A blue badge decorates the belly of a white ABS toy robot for children from three. It sits in an elliptical recess of 22.8 x 11.2 mm, 0.9 mm deep, with two 2.7 mm holes on the long axis, 6 mm either side of the centre. The holes go through a wall about 1.6 mm thick into a free space. A child will pick at the badge, and 90 N of pull must not bring it off. It is needed 100,000 times a year.

The badge must give fingernails nothing to hold. I make it 2 mm thick and round its front edge by 1.1 mm. In a recess 0.9 mm deep the rounding starts level with the rim, so no straight edge stands out. It is moulded in ABS like the chest, so solvent cement welds the two. The back has about 184 mm² to cement, without the peg holes, so 90 N means less than 0.5 MPa on the joint. The ellipse is 22.6 x 11 mm, which leaves 0.1 mm all round for cement. Two pegs of 2.6 mm set its place and keep it from turning. They are 3 mm long and pass right through the wall, so the gate can sit on the end of one, where its mark is hidden inside the body.

The model, in CadQuery:

```python
"""Belly oval."""

import cadquery as cq

TRIM_PEG_D = 2.6
OVAL_PEG_L = 3
OVAL_W = 22.6
OVAL_H = 11
OVAL_PEG_X = 6


part = (
    cq.Workplane("XZ")
    .ellipse(OVAL_W / 2, OVAL_H / 2)
    .extrude(2)
    .faces("<Y")
    .edges()
    .fillet(1.1)
)

pegs = (
    cq.Workplane("XZ", origin=(0, OVAL_PEG_L, 0))
    .pushPoints([(OVAL_PEG_X, 0), (-OVAL_PEG_X, 0)])
    .circle(TRIM_PEG_D / 2)
    .extrude(OVAL_PEG_L + 0.5)
)

result = part.union(pegs)
```
